Inside the steel lid of a tube shaker, a smooth shell must keep aerosol and splashes off the metalwork, and be wiped with 70% ethanol. Take z = 0 at the lid gasket's upper face; the gasket is a ring 222 × 174 mm outside and 6 mm wide. The lid's frame has a 208 × 160 mm opening with 26 mm corners, its underside 1.7 mm above that face. The steel above leaves room up to z = 97.7, and at the front it slopes at 40°, from z = 46 at 110 mm ahead of the opening's centre. Below, a block of 122 × 110 mm shakes up to z = 60, with a 50 mm knob on it up to 78 and a 30 mm nut and stud up to 86; all of it may ride 4 mm higher. 300 lids are made a year.

A deep, smooth bowl with a flat rim, at 300 a year, suits thermoforming: one tool, no seams. I form ABS from 3 mm sheet, which thins as it is drawn; the wall is laid out at 1.5 mm, and the corners must be measured on the first pieces.

The bowl is 94 mm deep inside. That clears the stud by 8 mm, or 4 mm when the block rides high, and leaves 2.2 mm to the steel above. Its front slopes at 40° like the lid, so it fills the room there.

The mouth is 200 × 152 mm, which leaves 2.5 mm to the frame's opening outside the wall. The sides have 3° draft so that the shell comes off the tool, and the inner edges at the top are rounded to 8 mm, for forming and for wiping. The rim is trimmed to 226 × 178 mm: wide enough to be glued to the frame and to back the whole gasket.

The model, in FreeCAD:

```python
"""Liner."""

import math

import FreeCAD as App
import Part
from FreeCAD import Vector

T = 1.5
AXIS_Y = 10  # the centre of the frame's opening, measured from the same origin as FRONT
FRONT = -100
LID_H = 102
BEVEL_Z = 51
BEVEL = 40
BOWL = (200, 152, 22)
DRAFT = 3
RIM = (226, 178, 35)
LINER_DEPTH = 94


def rounded_rectangle(long, wide, r, z):
    """A centred rectangle with rounded corners, as a wire at height z."""
    x, y = long / 2 - r, wide / 2 - r
    centres = [(x, y), (-x, y), (-x, -y), (x, -y)]
    arcs = [
        Part.makeCircle(r, Vector(cx, cy, z), Vector(0, 0, 1), 90 * i, 90 * i + 90)
        for i, (cx, cy) in enumerate(centres)
    ]
    edges = []
    for a, b in zip(arcs, arcs[1:] + arcs[:1]):
        edges += [a, Part.makeLine(a.Vertexes[-1].Point, b.Vertexes[0].Point)]
    return Part.Wire(edges)


def side_profile(t):
    """The plug's side view, grown by t: the bevel, a rounded corner and the flat top."""
    x = -BOWL[0]
    front, low, r = FRONT - AXIS_Y, BEVEL_Z - 10, 20
    bevel = math.radians(BEVEL)
    corner = front + (LINER_DEPTH - low) / math.tan(bevel)
    centre = Vector(x, corner + r * math.tan(bevel / 2), LINER_DEPTH - r)
    normal = Vector(0, -math.sin(bevel), math.cos(bevel))
    middle = Vector(0, -math.sin(bevel / 2), math.cos(bevel / 2))

    start = Vector(x, front, low) + normal * t
    arc_start = centre + normal * (r + t)
    arc_end = centre + Vector(0, 0, r + t)
    end = Vector(x, BOWL[1], LINER_DEPTH + t)
    arc = Part.Arc(arc_start, centre + middle * (r + t), arc_end).toShape()
    return Part.Face(Part.Wire([
        Part.makeLine(start, arc_start),
        arc,
        Part.makeLine(arc_end, end),
        Part.makeLine(end, Vector(x, end.y, 0)),
        Part.makeLine(Vector(x, end.y, 0), Vector(x, start.y, 0)),
        Part.makeLine(Vector(x, start.y, 0), start),
    ]))


def liner_tool(t=0):
    """A plug on a plate, grown by t."""
    long, wide, r = BOWL
    long, wide, r = long + 2 * t, wide + 2 * t, r + t
    d = LID_H * math.tan(math.radians(DRAFT))
    plug = Part.makeLoft([
        rounded_rectangle(long, wide, r, t),
        rounded_rectangle(long - 2 * d, wide - 2 * d, r - d, t + LID_H),
    ], True, True)
    side = side_profile(t).extrude(Vector(2 * BOWL[0], 0, 0))
    plug = plug.common(side).removeSplitter()

    # the outer edge of the top and the bevel
    edges = []
    for f in plug.Faces:
        u0, u1, v0, v1 = f.ParameterRange
        if f.normalAt((u0 + u1) / 2, (v0 + v1) / 2).z > 0.5:
            edges += f.Edges
    rim = [e for e in edges if sum(e.isSame(o) for o in edges) == 1]
    plug = plug.makeFillet(8 + t, rim)

    half = BOWL[1] / 2 + 30
    plate = Part.makeBox(260, 2 * half, 20 + t, Vector(-130, -half, -20))
    body = plate.fuse(plug).removeSplitter()

    # the foot of the plug
    foot = []
    for e in body.Edges:
        c = e.CenterOfMass
        if abs(c.z - t) < 1e-3 and abs(c.x) < RIM[0] / 2 and abs(c.y) < RIM[1] / 2:
            foot.append(e)
    return body.makeFillet(3 - t, foot)


outline = Part.Face(rounded_rectangle(*RIM, -LID_H)).extrude(Vector(0, 0, 2 * LID_H))

result = liner_tool(T).cut(liner_tool()).common(outline).removeSplitter()
Part.show(result)
```
